Six motor and switch leads rise through the middle of a steering unit and turn up to 145° each way inside a plate that stands still. This part guards them from the plate's edge.
- The plate's hole is 56 H7 and 9.5 mm deep. Nothing may stand above its top face, which bolts to a vehicle.
- The bundle, with its tie, turns within a 34 mm circle. The leads fan out below, from about 20 mm under the top face.
- Around the part, from 10.5 mm down, a ring with a 90 mm bore turns.
- It must not drop out or creep upward. Only the leads load it.
- Indoor dust. Yearly need: 400.

The leads must meet a smooth wall with no sharp edge. I turn the sleeve from C45 tube with a 41 mm bore, which leaves 3.5 mm around the turning bundle.

The upper end is 56.06 mm, a press fit in the plate's hole. It goes in from below until a 59 mm collar, 3 mm thick, meets the underside. The collar sets the height, and it stops any creep upward. If the part above it were 9.5 mm long, just the hole's depth, then with the usual ±0.2 mm on both lengths the top could stand 0.4 mm above the plate. So I make this part 9 mm long; it then ends 0.1 to 0.9 mm below the face. It stays well inside the 90 mm ring.

The sleeve's lower end is 20 mm under the plate's top face, where the leads begin to spread. There its mouth flares by 2 mm at 45°, which spares the leads a square corner. But a plain flare meets the bore and the end face in turned edges of 135°, and a lead that leans outward would rub on one of them. So I round both to a 2 mm radius. The top of the bore gets the same flare and roundings, since a 0.5 mm chamfer would leave two such edges there and has no room to round them so far.

CAD program (CadQuery, mm):

```python
"""Cable sleeve."""

import cadquery as cq

PRESS = 0.03  # onto the shaft of a press fit
LEAD_IN = 0.5
PLATE_T = 8
PLATE_PILOT_H = 1.5
SLEEVE_D, SLEEVE_BORE, SLEEVE_L = 56, 41, 20
SLEEVE_COLLAR_D, SLEEVE_COLLAR_H, SLEEVE_MOUTH = 59, 3, 2  # both mouths are flared for the leads
SLEEVE_ROUND = 2  # on the edges of both flares, where a leaning lead would rub
SLEEVE_TOP = -0.5  # z = 0 is the plate's top face, and SLEEVE_L counts from there; nothing may stand above it
PLATE_UNDER = -PLATE_T - PLATE_PILOT_H

COLLAR_UNDER = PLATE_UNDER - SLEEVE_COLLAR_H
BODY_R = SLEEVE_D / 2
PRESS_R = BODY_R + PRESS
COLLAR_R = SLEEVE_COLLAR_D / 2
BORE_R = SLEEVE_BORE / 2
MOUTH_R = BORE_R + SLEEVE_MOUTH

# the collar's chamfers take at most 0.3 of its steps
LOWER_EDGE = min(LEAD_IN, 0.3 * (COLLAR_R - BODY_R))
UPPER_EDGE = min(LEAD_IN, 0.3 * (COLLAR_R - PRESS_R))

# half section as (radius, z) corners, up the outside and down the bore
sleeve = (
    cq.Workplane("XZ")
    .polyline([
        (BODY_R - LEAD_IN, -SLEEVE_L),
        (BODY_R, -SLEEVE_L + LEAD_IN),
        (BODY_R, COLLAR_UNDER),
        (COLLAR_R - LOWER_EDGE, COLLAR_UNDER),
        (COLLAR_R, COLLAR_UNDER + LOWER_EDGE),
        (COLLAR_R, PLATE_UNDER - UPPER_EDGE),
        (COLLAR_R - UPPER_EDGE, PLATE_UNDER),
        (PRESS_R, PLATE_UNDER),
        (PRESS_R, SLEEVE_TOP - LEAD_IN),
        (PRESS_R - LEAD_IN, SLEEVE_TOP),
        (MOUTH_R, SLEEVE_TOP),
        (BORE_R, SLEEVE_TOP - SLEEVE_MOUTH),
        (BORE_R, -SLEEVE_L + SLEEVE_MOUTH),
        (MOUTH_R, -SLEEVE_L),
    ])
    .close()
    .revolve(360, (0, 0, 0), (0, 1, 0))
)

sleeve = (
    sleeve.edges("%CIRCLE")
    .filter(lambda e: e.radius() < MOUTH_R + 0.1)
    .fillet(SLEEVE_ROUND)
)

result = sleeve
```
